A screw actuator lifts the brush head of a floor sweeper by turning a cross shaft. I need the arm between them, 300 a year.

The datum is the shaft's axis, with the arm hanging straight down. The shaft is 20 mm round stainless steel. The actuator's M6 bolt crosses 94 mm below it and pushes forward with up to 600 N.

With the actuator drawn in, the head must float on the floor. The bolt then has to move freely, from 17 mm behind the arm's centreline to 11 mm ahead of it. Lifting begins when it reaches the forward end.

The bolt sits in a fork with a 6.5 mm gap. The gap reaches 44 mm behind the bolt, and the arm may not touch its bottom. Expect wet dust.

Lost motion and lift can both come from one flat plate with a slot. I cut it by laser from 6 mm stainless 304, which leaves 0.5 mm in the fork, stands wet dust and welds to the stainless shaft.

The slot is 6.3 mm wide and 34 mm long. It lets an M6 bolt travel the full 28 mm, and its forward end takes the lifting push. More than 6 mm of metal stays round it. With the bolt at that end, the arm's rear edge lies about 37 mm behind it, short of the fork's 44 mm.

A 20.2 mm hole slips over the shaft for welding. The moment there is 600 N x 94 mm = 56 N m. Across the hole the plate is about 40 mm wide, with a modulus near 1,420 mm³, so it sees 40 MPa.

CAD program (build123d, mm):

```python
"""Lever."""

import math
from build123d import *

CUT = Mode.SUBTRACT


def course(points, r=0, closed=False):
    """Lines and arcs through corners (u, v) or (u, v, radius); r rounds those that give none."""
    corners, ends, count = [Vector(p[0], p[1]) for p in points], [], len(points)
    for k, corner in enumerate(corners):
        radius = (points[k][2] if len(points[k]) > 2 else r) * (closed or 0 < k < count - 1)
        if not radius:
            ends.append([corner])
            continue
        back, on = (corners[k - 1] - corner).normalized(), (corners[(k + 1) % count] - corner).normalized()
        half = math.radians(back.get_angle(on)) / 2
        run = radius / math.tan(half)
        ends.append([corner + back * run, corner + (back + on).normalized() * (radius / math.sin(half) - radius), corner + on * run])
    edges = []
    for k, here in enumerate(ends):
        if len(here) == 3:
            edges.append(Edge.make_three_point_arc(*here))
        if (closed or k < count - 1) and (ends[(k + 1) % count][0] - here[-1]).length > 1e-6:
            edges.append(Edge.make_line(here[-1], ends[(k + 1) % count][0]))
    return edges


def outline(points, r=0):
    """The face inside a closed course."""
    face = Face(Wire(course(points, r, closed=True)))
    return face if face.normal_at().Z > 0 else -face


def slot(u, v, length, width, angle=0):
    return Pos(u, v) * Rot(0, 0, angle) * panel(-length / 2, length / 2, -width / 2, width / 2, width / 2)


def panel(u0, u1, v0, v1, r=0):
    return outline([(u0, v0), (u1, v0), (u1, v1), (u0, v1)], r)


def bore(points, d, plane=Plane.XY, depth=None):
    """Holes at points of a plane: through, or to a depth behind it."""
    with Locations(*(plane.location * Pos(u, v, -(depth or 0) / 2) for u, v in points)):
        Cylinder(d / 2, depth or 2000, mode=CUT)


FLOAT = (-17, 11)  # the rod's bolt in the lever's slot: the head rides 18 up, or sinks 11 into a hollow and as the roller wears
LEVER_L = 94
LEVER_T = 6
LEVER_SLOT = 6.3
SHAFT_D = 20

rear, front = FLOAT
with BuildPart() as lever:
    extrude(outline([(19, 18, 16), (-20, 18, 16), (rear - 10, -LEVER_L - 10, 9), (front + 10, -LEVER_L - 10, 9)]), LEVER_T)
    bore([(0, 0)], SHAFT_D + 0.2)
    extrude(slot((rear + front) / 2, -LEVER_L, front - rear + 6, LEVER_SLOT), LEVER_T, mode=CUT)

result = lever.part
```
